- Job: holds the fixed contact of a 15 A lamp switch and joins it to the lamp wires.
- Position datum: chamber end x = 0, mid-width y = 0, floor z = 0.
- The contacts meet at x = 16.56, y = -4.5, z = 10.3; the moving one arrives from +x. The fixed one is a bought rivet, head 3 x 0.7, shank 1.5.
- Lamp wires, 1.6 or 2.0 mm, rise from z = 6 at x = 3.15 and 7.85 and are pressed on a face at y = 7.65 with up to 14 N each. The spring's leg reacts on a face at y = -7.65, from x = 1.5 to 9.5.
- Between x = 9.55 and 10.85 a wall closes the chamber up to z = 7.8; above that it is 14.3 wide.
- A post can back the contact: face at x = 15.05, y = -4.5, up to z = 9.
- Side walls at y = ±9, lid at z = 16. Beside the wires, ledges at z = 6 can carry the piece, and ribs on the side walls reach in to y = ±8.5.
- A lever rocks under the lid. It is 15.8 wide about y = 0 and dips to z = 12.8 at x = 14.4.
- The contact closes 20,000 times in its life. Yearly need: 200,000.

The contact must stay in place under repeated blows, and the wires' clamping force should not rest on plastic. One folded piece of 0.8 mm brass C260 does both.

Around the wires it is a channel, 16.9 mm wide and 9.5 mm long, with the wires on one flange and the spring's leg on the other. The leg's flange runs on as an arm 4.6 mm high, from z = 8.0 to 12.6. It passes just over the low wall and beside the high one. At x = 15.86 it turns inward and presents a flat tab with a 1.5 mm hole for the rivet. The post stands right behind the tab and takes the blow.

The arm's section is 3.7 mm². At the hole 3.1 x 0.8 = 2.48 mm² remains, which at 15 A is 6 A/mm².

All bends have an inner radius of one thickness. A progressive die makes the piece, and the rivet is set afterwards.

CAD program (CadQuery, mm):

```python
"""Contact terminal."""

import cadquery as cq
import math

CORNER_R = 0.3  # of small stampings
SEAM = -3.5
CHAMBER_DEPTH = 16
BRASS_T, TERMINAL_W, TERMINAL_H, TERMINAL_L = 0.8, 16.9, 15.9, 9.5
ENTRY_H = 6
GRIP_Y = TERMINAL_W / 2 - BRASS_T
TERMINAL_X = 18.25
RAIL_H = 2.8
NOTCH_H = 1
BLADE_TILT = 5
BLADE_T = 0.5  # of the blade that carries the moving contact
CONTACT_Y, CONTACT_UP, CONTACT_ARM = 4.5, 8.5, 4.6
CONTACT_H = 0.7
CONTACT_SHANK = 1.5
SWITCH_FLOOR = SEAM - CHAMBER_DEPTH
BLADE_Z = SWITCH_FLOOR + RAIL_H - NOTCH_H
CONTACT_Z = BLADE_Z + CONTACT_UP
TAB_X = CONTACT_UP * math.sin(math.radians(BLADE_TILT)) + BLADE_T / 2 + 2 * CONTACT_H


def round_corners(p, t):
    """Rounds the corners of a stamping's outline."""
    return p.edges("%LINE").filter(lambda e: abs(e.Length() - t) < 1e-4).fillet(CORNER_R)


def terminal(left, right, tab, foot=ENTRY_H):
    """A channel along z. Its flanges reach to x = left (at +y) and right (at -y), where a tab turns inward."""
    corner, y = 2 * BRASS_T, TERMINAL_W / 2
    return (
        cq.Workplane("XY", origin=(0, 0, foot))
        .moveTo(left, y)
        .lineTo(corner, y)
        .tangentArcPoint((0, y - corner), relative=False)
        .lineTo(0, corner - y)
        .tangentArcPoint((corner, -y), relative=False)
        .lineTo(right - corner, -y)
        .tangentArcPoint((right, corner - y), relative=False)
        .lineTo(right, tab - y)
        .lineTo(right - BRASS_T, tab - y)
        .lineTo(right - BRASS_T, corner - y)
        .tangentArcPoint((right - corner, -GRIP_Y), relative=False)
        .lineTo(corner, -GRIP_Y)
        .tangentArcPoint((BRASS_T, corner - y), relative=False)
        .lineTo(BRASS_T, y - corner)
        .tangentArcPoint((corner, GRIP_Y), relative=False)
        .lineTo(left, GRIP_Y)
        .close()
        .extrude(TERMINAL_H - foot)
    )


end, z = TERMINAL_X - TAB_X, CONTACT_Z - SWITCH_FLOOR
p = terminal(TERMINAL_L, end, TERMINAL_W / 2 - CONTACT_Y + CONTACT_ARM / 2)
for z0, z1 in ((0, z - CONTACT_ARM / 2), (z + CONTACT_ARM / 2, TERMINAL_H)):
    p = p.cut(
        cq.Workplane("XY", origin=(TERMINAL_L, -TERMINAL_W, z0))
        .box(end, TERMINAL_W, z1 - z0, centered=False)
    )
p = round_corners(p, BRASS_T)
shank = (
    cq.Workplane("YZ", origin=(end, -CONTACT_Y, z))
    .circle(CONTACT_SHANK / 2)
    .extrude(2 * BRASS_T, both=True)
)

result = p.cut(shank)
```
